- Job: pass a small servo motor's torque to the first wheel of its gear train, at 5:1.
- Datum: the motor's front face, heights along the shaft.
- Shaft: 1.5 mm, tip at 3.7 mm, with ten knurled ridges, 1.56 mm over them and 1.6 mm long, from 1.8 mm up.
- Motor nose: 5 mm across, up to 1.2 mm.
- Wheel: module 0.3, 50 teeth, 20°, profile shift −0.4, 9.0 mm away, face from 2.5 to 3.4 mm. The pair needs 0.06 mm of backlash.
- Room: a round housing, 4.1 mm across at its narrow top, with its roof at 4.0 mm.
- Load: 3.8 mN·m at stall, in both directions; 14,000 rpm at most.
- Greased, up to about 60 °C inside the servo.
- 60,000 a year.

Ratio and centre distance give ten teeth of module 0.3. The tooth load is only 3.8/1.41 = 2.7 N, but this is the fastest gear and it must hold on a knurled shaft. Brass C360 suits both: it turns and hobs cleanly, and the ridges can bite into it.

The blank is turned, drilled and parted from rod, then reamed and hobbed. A profile shift of +0.4 nearly removes the undercut that ten teeth would have at 20°. The tips are shortened to 0.9 module so that they keep some land.

The bore is 1.49 mm, 0.07 mm under the ridges, and leaves a 0.5 mm wall below the tooth roots. A 0.15 mm lead-in starts it on the shaft. The wheel needs 0.9 mm of face; the pinion is 2.2 mm long, so that it covers the whole knurl.

The part in OpenSCAD (millimetres):

```openscad
/* Motor pinion. z = 0 is its lower end, 1.5 mm above the motor's front face. */

$fn = 96;

STAGE_1 = [0.3, 10, 50, 0.4, -0.4, 20, 0.06];  // module, teeth of pinion and wheel, their profile shifts, pressure angle, backlash
PINION_ADDENDUM = 0.9;  // in modules: shortened, so that the shifted teeth keep their tip lands
PINION_H = 2.2;
PINION_BORE = 1.49;
PINION_LEAD_IN = 0.15;
eps = 0.01;

function at(r, angle) = r * [cos(angle), sin(angle)];

// An involute spur gear's outline, with a tooth's middle on +x.
module toothed(mod, teeth, shift, pressure_angle, backlash, addendum) {
    pitch_r = mod * teeth / 2;
    base_r = pitch_r * cos(pressure_angle);
    tip_r = pitch_r + mod * (addendum + shift);
    root_r = pitch_r - mod * (1.25 - shift);
    foot_r = root_r + mod / 3;  // where the round root meets the flank
    start_r = max(base_r, foot_r);
    half_at_base = ((PI / 2 + 2 * shift * tan(pressure_angle) - backlash / (2 * mod)) / teeth
        + tan(pressure_angle)) * 180 / PI - pressure_angle;

    function roll(r) = acos(min(base_r / r, 1));
    function half(r) = half_at_base - tan(roll(r)) * 180 / PI + roll(r);

    step = 360 / teeth;
    foot = half(start_r);
    tip = half(tip_r);
    flank_steps = 16;
    root_steps = 16;

    // The round root: an arc through both feet and the middle of the gap
    chord = foot_r * sin(step / 2 - foot);
    sag = foot_r * cos(step / 2 - foot) - root_r;
    round_r = (chord * chord + sag * sag) / (2 * sag);
    sweep = 2 * atan(sag / chord);

    flank = [for (i = [0:flank_steps]) start_r + (tip_r - start_r) * i / flank_steps];

    polygon([
        for (k = [0:teeth - 1])
            let (middle = k * step, gap = middle + step / 2)
            each concat(
                [for (r = flank) at(r, middle - half(r))],
                [for (a = [-tip / 2, 0, tip / 2]) at(tip_r, middle + a)],
                [for (i = [0:flank_steps])
                    let (r = flank[flank_steps - i])
                    at(r, middle + half(r))],
                [for (i = [0:root_steps])
                    let (t = sweep * (2 * i / root_steps - 1))
                    at(root_r + round_r, gap) + at(round_r, gap + 180 - t)]
            )
    ]);
}

// A stage's pinion, with a tooth toward its wheel.
module pinion(stage) {
    toothed(stage[0], stage[1], stage[3], stage[5], stage[6], PINION_ADDENDUM);
}

difference() {
    linear_extrude(PINION_H) pinion(STAGE_1);
    translate([0, 0, -eps])
        cylinder(d = PINION_BORE, h = PINION_H + 2 * eps);
    translate([0, 0, -eps])
        cylinder(r1 = PINION_BORE / 2 + PINION_LEAD_IN + eps, r2 = PINION_BORE / 2, h = PINION_LEAD_IN + eps);
}
```
